This plate carries a rear wheel drive on the side of a robotic mower, and the mudguard too. One design must serve both sides.

Datum: wheel axis, x forward, y up, mm.
- Body behind: sealed pad 82 × 64, M5 threads at (±32,±22).
- Gearmotor behind: four M4 screws on a 43 mm circle, at 45°, passing through the plate.
- Bearing housing in front: 32 mm spigot, 54 mm flange, held by those same screws.
- Mudguard in front: two pairs of M4 screws at radius 158, 11 apart, the pairs centred at 95.5° and 156.5° from forward. Its inner edge is at radius 166.
- The wheel runs 12.6 mm outside the plate's outer face.

Load: 83 N on the wheel, 45.6 mm outside that face, with 67 N of side force at 155 mm radius; 14 N m peak drive torque. Wet grass and mud. 3,000 a year.

The two wheel forces add up to 83 × 0.0456 + 67 × 0.155 = 14 N m of bending on the plate. I use 4 mm stainless 304. The weakest section runs through the spigot hole, where 82 - 32.2 = 49.8 mm of width is left. If that section took all 14 N m it would see 106 MPa, about half the yield.

The plate is flat, so laser cutting makes it all at once: the 82 × 64 mm body, the 32.2 mm hole that centres the housing, the screw holes, and two arms to the mudguard. The arms taper from 30 to 22 mm and stop at about radius 164.5, inside the mudguard's edge.

The mudguard's four holes are tapped M4 right through the plate, which gives more than five threads and needs no nuts near the tyre. With through holes only and no bends, either face can point outward, so the same plate fits left and right.

CAD program (build123d, mm):

```python
"""Motor plate."""

from math import atan2, copysign, cos, degrees, radians, sin, tan
from build123d import *

SIDES = (-1, 1)
CLEAR = {3: 3.4, 4: 4.5, 5: 5.5, 6: 6.6}


def mirrored(half):
    """A whole outline from its half on the +y side."""
    return [*half, *[(p[0], -p[1], *p[2:]) for p in reversed(half) if p[1]]]


def polar(r, angle):
    return r * cos(radians(angle)), r * sin(radians(angle))


def ring_of(r, count, first=0):
    return [polar(r, first + 360 * k / count) for k in range(count)]


PAD_W = 82
PAD_H = 64
PLATE_T = 4
PLATE_SCREWS = [(x, y) for x in (-32, 32) for y in (-22, 22)]
MOTOR_SCREWS = ring_of(21.5, 4, 45)
HOUSING_PILOT = 32
GUARD_EDGE_R = 166
GUARD_LEAN = 36
GUARD_ARM = 30.5
GUARD_SCREW_R = 158
GUARD_SCREW_PITCH = 11
ARM_W = 22
ARM_ROOT = 30


def outline(corners, inset=0, z=0, plane=Plane.XY):
    """A closed wire through corners (x, y, radius), moved inward by inset."""
    points = [Vector(c[0], c[1], z) for c in corners]
    sense = copysign(1, sum(a.X * b.Y - a.Y * b.X for a, b in zip(points, points[1:] + points[:1])))
    bends = []
    for k, corner in enumerate(corners):
        come, go = (points[k] - points[k - 1]).normalized(), (points[(k + 1) % len(points)] - points[k]).normalized()
        turn = atan2(come.cross(go).Z, come.dot(go)) * sense
        tip = points[k] + Vector(-come.Y - go.Y, come.X + go.X) * (sense * inset / (1 + come.dot(go)))
        r = max(corner[2] - copysign(1, turn) * inset, 0.3) if len(corner) > 2 and corner[2] else 0
        run = r * tan(abs(turn) / 2)
        bends.append([tip - come * run, tip + (go - come).normalized() * (r / cos(turn / 2) - r), tip + go * run] if r else [tip])
    edges = []
    for bend, following in zip(bends, bends[1:] + bends[:1]):
        edges += [Edge.make_three_point_arc(*bend)] if len(bend) == 3 else []
        edges.append(Edge.make_line(bend[-1], following[0]))
    return plane.from_local_coords(Wire(edges))


def guard_holes(middle):
    step = degrees(GUARD_SCREW_PITCH / 2 / GUARD_SCREW_R)
    return [polar(GUARD_SCREW_R, middle + a * GUARD_ARM + b * step) for a in SIDES for b in SIDES]


with BuildPart() as plate:
    with BuildSketch() as flat:
        RectangleRounded(PAD_W, PAD_H, 5)
        for side in SIDES:
            arm = outline(mirrored([(0, ARM_ROOT / 2), (GUARD_EDGE_R - 1.5, ARM_W / 2, 2)]))
            add(Face(arm).rotate(Axis.Z, 90 + GUARD_LEAN + side * GUARD_ARM))
        Circle((HOUSING_PILOT + 0.2) / 2, mode=Mode.SUBTRACT)
        for places, d in ((PLATE_SCREWS, CLEAR[5]), (MOTOR_SCREWS, CLEAR[4]), (guard_holes(90 + GUARD_LEAN), 4)):
            with Locations(*places):
                Circle(d / 2, mode=Mode.SUBTRACT)
    extrude(amount=PLATE_T)

result = plate.part
```
